- Upright leg between the two wheels of a pair, under each corner of a floor scanner. It slides to set the machine's height, then is clamped.
- Datum: axle centre. The 8 mm axle crosses here; spacers clamp the post between faces 14 mm apart. The tyres are 76 mm across and 21 mm apart, so the floor is at z -38.
- Block above: reamed 14 mm bore from z 50 to 103. Travel is 2 mm up and 8 mm down.
- At the rear, an M6 screw with a 13.5 mm collar, 3 mm thick, hangs from the bore's top; its tip is at z 82. At the front, an M16 x 1 nut, 24 mm long, carries the block from below.
- M4 clamp screw through the block's side at z 64. Opposite, a 4 mm dowel guides in a slot at z 70.
- 200 N down, 100 N sideways at the floor.
- Water and rust dust. 160 a year.

One post for all four corners saves a second part, so it has both threads: M6 in its top for the rear screw, and M16 x 1 round its lower half for the front nut.

It is turned from 303 stainless, which machines well and won't rust fast in its bore. The sliding part is 13.94 mm in a 14 mm bore. The top ends at z 96, so with the post 2 mm up there are still 2 mm under the screw's collar.

With the post fully down, 100 N at the floor acts 96 mm below the block. That is 9.6 N m on 266 mm3, or 36 MPa. The M4 hole is then 6 mm higher and runs the same way as the push, so it weakens the post most: 10.2 N m on about 136 mm3, or 75 MPa. 303 yields at 190 MPa or more, so the post holds.

The foot is 20 mm across, with two flats 14 mm apart for the spacers. That leaves 6 mm of metal on each side of the axle's bore at the middle of the foot, and 3.1 mm at the flats. The M6 hole stops above the dowel's seat. That seat is blind from one side, while the M4 clamp thread goes right through. Flats and cross holes are milled after turning, and the post is passivated.

CAD program (build123d, mm):

```python
"""Wheel post."""

from build123d import *

PITCH = {3: 0.5, 4: 0.7, 5: 0.8, 6: 1.0, 8: 1.25}
LEAD_IN = 0.5
SIDES = (-1, 1)
WHEEL_D = 76
AXLE_Z = WHEEL_D / 2
BEARING_BORE = 8
POST_D = 13.94
POST_H = 96
POST_FOOT_D = 20
POST_FOOT_H = 18
POST_FLATS = 14
POST_THREAD = 17.5
LOCK_Z = 102
NUT_M = 16
NUT_THREAD_Z = (20, 39.5)
GUIDE_SEAT = 3.98
GUIDE_Z = 108
FLATS_TOP = 12
Y = Vector(0, 1, 0)
Z = Vector(0, 0, 1)
UP = (Align.CENTER, Align.CENTER, Align.MIN)


def on(point, way):
    """A place at the point with its z along way."""
    return Location(Plane(point, z_dir=way))


def holes(points, way, d, depth):
    with Locations(*[on(p, way) for p in points]):
        Cylinder(d / 2, depth, align=UP, mode=Mode.SUBTRACT)


def tapped(points, way, m, depth):
    """Blind threads, drilled three pitches deeper."""
    holes(points, way, m, depth)
    holes(points, way, m - PITCH[m], depth + 3 * PITCH[m])


def trim(x, y, z, mode=Mode.SUBTRACT):
    """A block between the limits x, y and z."""
    with Locations((sum(x) / 2, sum(y) / 2, sum(z) / 2)):
        Box(abs(x[1] - x[0]), abs(y[1] - y[0]), abs(z[1] - z[0]), mode=mode)


def outline(corners):
    """A face through corners (x, y) or (x, y, radius)."""
    with BuildSketch() as sketch:
        with BuildLine():
            Polyline(*[c[:2] for c in corners], close=True)
        make_face()
        for x, y, radius in (c for c in corners if len(c) == 3):
            fillet(sketch.vertices().sort_by_distance((x, y, 0))[0], radius)
    return sketch.sketch


def turned(corners):
    """Revolves corners (radius, z) about z."""
    revolve(Plane.XZ * outline(corners), Axis.Z)


POST_PROFILE = [(POST_FOOT_D / 2 - LEAD_IN, -POST_FOOT_H / 2), (POST_FOOT_D / 2, LEAD_IN - POST_FOOT_H / 2), (POST_FOOT_D / 2, POST_FOOT_H / 2),
                (NUT_M / 2, (POST_FOOT_H + POST_FOOT_D - NUT_M) / 2), (NUT_M / 2, NUT_THREAD_Z[1] - (NUT_M - POST_D) / 2), (POST_D / 2, NUT_THREAD_Z[1]),
                (POST_D / 2, POST_H - LEAD_IN), (POST_D / 2 - LEAD_IN, POST_H)]

with BuildPart() as post:
    turned([(0, -POST_FOOT_H / 2), *POST_PROFILE, (0, POST_H)])
    for s in SIDES:
        trim((-POST_FOOT_D, POST_FOOT_D), (s * POST_FLATS / 2, s * POST_FOOT_D), (-POST_FOOT_H, FLATS_TOP))
    holes([(0, -POST_FLATS / 2, 0)], Y, BEARING_BORE, POST_FLATS)
    holes([(0, -POST_FLATS / 2, LOCK_Z - AXLE_Z)], Y, 4, POST_FLATS)
    holes([(0, -0.5, GUIDE_Z - AXLE_Z)], Y, GUIDE_SEAT, POST_D)
    tapped([(0, 0, POST_H)], -Z, 6, POST_THREAD)

result = post.part
```
